A scrubber's rear wheel runs on two 6205 ball bearings, 25 x 52 x 15 mm, whose outer rings sit against a hub shoulder that holds them 15 mm apart. Something must keep the inner rings the same distance apart on the fixed 25 mm axle, between a shoulder and a retaining ring, so that the balls aren't loaded against each other and both bearings share the side thrust, at most 2,500 N; the inner rings' faces reach out to 33.6 mm diameter and the hub's bore between the bearings is 46 mm. It sits behind sealed bearings in a damp wheel, and 800 are needed a year.

Length is what matters here: 15 mm, equal to the hub's shoulder, with both ends faced square. Any longer, and pressing the second bearing home would squeeze the balls, and the retaining ring might not enter its groove; any shorter, and one bearing would take the side thrust alone.

The rest is a plain sleeve turned from S235 tube. Its bore is 25.4 mm, so it slides over the axle without needing a fit. The outside is 30.4 mm: it bears on the inner ring only, 1.6 mm inside the edge of that ring's face, and the hub turns clear of it.

The 2.5 mm wall has an area of 219 mm², so 2,500 N gives 11 MPa, and strength doesn't ask for a better steel. Zinc plating is enough against damp.

CAD program (CadQuery, mm):

```python
"""Bearing spacer."""

import cadquery as cq

HUB_SEATS = (-52, -37)

result = (
    cq.Workplane("XY", origin=(0, 0, HUB_SEATS[0]))
    .circle(15.2)
    .circle(12.7)
    .extrude(HUB_SEATS[1] - HUB_SEATS[0])
)
```
